A solenoid releases a shaft brake by pushing this lever, which holds a spring-loaded ring down.

- Datum: shaft axis, and the ring's top face when held down. Heights count upward.
- Ring: 60 mm outside, 30.5 mm bore. It lifts 2.5 mm when the brake falls in, and pushes up with 8.9 N when held down.
- Pivots: two 3 mm shoulder screws on one line, 44.5 mm beside the shaft axis and 4 mm up. They sit in lugs whose outer faces are 55 mm apart, with 1.6 mm of shoulder each.
- Solenoid rod: round tip, pushes down midway between the lugs, 34 mm from the shaft axis and 9.5 mm up. It gives up to 59 N.
- A 44 mm ratchet turns at 5.5 to 8.5 mm height, and a 58 mm code disc from 11.2 mm.
- 3,000 a year.

The rod pushes in the middle, but the ratchet fills the middle above the ring. So the lever is a U: a web under the rod, and two arms that pass outside the ratchet to the ring's rim.

It is 1.2 mm DC01, laser cut and bent. With 0.2 mm of play beside each lug it fits the 1.6 mm shoulders. The arms stand 55.4 mm apart inside. Their rounded toes press on opposite sides of the ring, so it is not tilted.

The rod sits 10.5 mm from the pivots and the toes 44.5 mm. The ring's 8.9 N therefore asks 38 N of the rod, over a stroke of 0.59 mm.

A flat 9 mm web would fail: 59 N over 56.6 mm gives 835 Nmm, or 390 MPa. I turn its edge down as a lip, 7 mm high and 47 mm long, which brings the middle down to about 74 MPa, counting that an L section also bows sideways. Just past the lip's ends the flat web sees about 66 MPa. The web's top is at 9.5 mm, under the code disc.

The part in CadQuery (millimetres):

```python
"""Large brake lever. z is the shaft axis; the top face of the held-down ring lies at z = 95.5, and the pivots lie toward +y."""

from math import acos, atan2, cos, hypot, sin
import cadquery as cq


class Joint:
    """What both sizes of module share, and the heights that follow from a size's own."""

    sheet, disc_t, lining_t = 1.2, 2, 1
    guide_length, pivot_d, brake_lift = 10, 3, 2.5
    preload_t = 2

    def __init__(self):
        self.spline_top = self.ring_h + self.spline_h
        self.race_top = self.spline_top + self.race_h + 1
        self.plate_z = self.race_top + self.brim_t
        self.floor = self.plate_z + self.plate_t
        self.stack_z = self.floor + 2 + self.winding_h
        self.stack_top = self.stack_z + self.stack_h
        self.web_z = self.stack_top + self.winding_h + 1
        self.recess_z = self.web_z + self.web_t
        self.disc_z = self.recess_z + self.lining_t
        self.disc_top = self.disc_z + self.disc_t
        self.slider_top = self.disc_top + self.guide_length - self.brake_lift  # drawn with the brake released
        self.pivot_z, self.lever_top = self.slider_top + 4, self.slider_top + 9.5


class Large(Joint):
    ring_h = 12
    spline_h, race_h, brim_t, plate_t = 12, 19, 3, 4
    stack_h, winding_h, web_t = 16, 6, 3
    lug_x, pivot_y, solenoid_y = 27.5, 44.5, 34


LARGE = Large()


def belt(plane, *circles):
    """The outline of a belt laid anticlockwise round circles ((x, y), radius)."""
    runs = []
    for (a, ra), (b, rb) in zip(circles, circles[1:] + circles[:1]):
        normal = atan2(b[1] - a[1], b[0] - a[0]) - acos((ra - rb) / hypot(b[0] - a[0], b[1] - a[1]))
        out = cq.Vector(cos(normal), sin(normal))
        runs.append((cq.Vector(*a) + out * ra, cq.Vector(*b) + out * rb))
    outline = plane.moveTo(runs[0][0].x, runs[0][0].y)
    for (_, end), (following, _) in zip(runs, runs[1:] + runs[:1]):
        outline = outline.lineTo(end.x, end.y).tangentArcPoint((following.x, following.y), relative=False)
    return outline.close()


def bent_section(plane, heel, corner, toe, t):
    """An L of sheet with an inside radius of one thickness: flat from x = heel to the outer corner (x, y), then upright to y = toe."""
    (x, y), way = corner, 1 if toe > corner[1] else -1
    return (
        plane.moveTo(heel, y)
        .lineTo(x - 2 * t, y)
        .tangentArcPoint((x, y + way * 2 * t), relative=False)
        .lineTo(x, toe)
        .lineTo(x - t, toe)
        .lineTo(x - t, y + way * 2 * t)
        .tangentArcPoint((x - 2 * t, y + way * t), relative=False)
        .lineTo(heel, y + way * t)
        .close()
    )


LEVER_WEB, LEVER_PLAY, LEVER_LIP = 9, 0.2, 7


def lever_lip(j):
    """Where the bend starts, and half the length, of the turned-down lip that keeps the web stiff under the solenoid's rod."""
    return j.solenoid_y + LEVER_WEB / 2 + 1, j.lug_x - j.preload_t - 2


def lever_arm(j, x):
    """One arm of the lever, its inner face at x: the eye, the shank and the toe that bears on the sliding ring."""
    plane = cq.Workplane("YZ", origin=(x, 0, 0))
    shank = belt(plane, ((0, j.pivot_z + 0.5), 2), ((j.pivot_y, j.pivot_z), 2.8)).extrude(j.sheet)
    toe = plane.center(0, j.slider_top + 3).circle(3).extrude(j.sheet)
    eye = plane.center(j.pivot_y, j.pivot_z).circle(j.pivot_d / 2 + 0.1).extrude(j.sheet)
    return shank.union(toe).cut(eye)


j = LARGE

inside, (lip_y, lip_half) = j.lug_x + LEVER_PLAY, lever_lip(j)
web = bent_section(
    cq.Workplane("XZ", origin=(0, j.solenoid_y, 0)), 0, (inside + j.sheet, j.lever_top), j.pivot_z, j.sheet
).extrude(LEVER_WEB / 2, both=True)
lip = bent_section(
    cq.Workplane("YZ"), j.solenoid_y, (lip_y + 2 * j.sheet, j.lever_top), j.lever_top - LEVER_LIP, j.sheet
).extrude(lip_half, both=True)
lever = web.union(lever_arm(j, inside)).mirror("YZ", union=True).union(lip)

result = lever
```
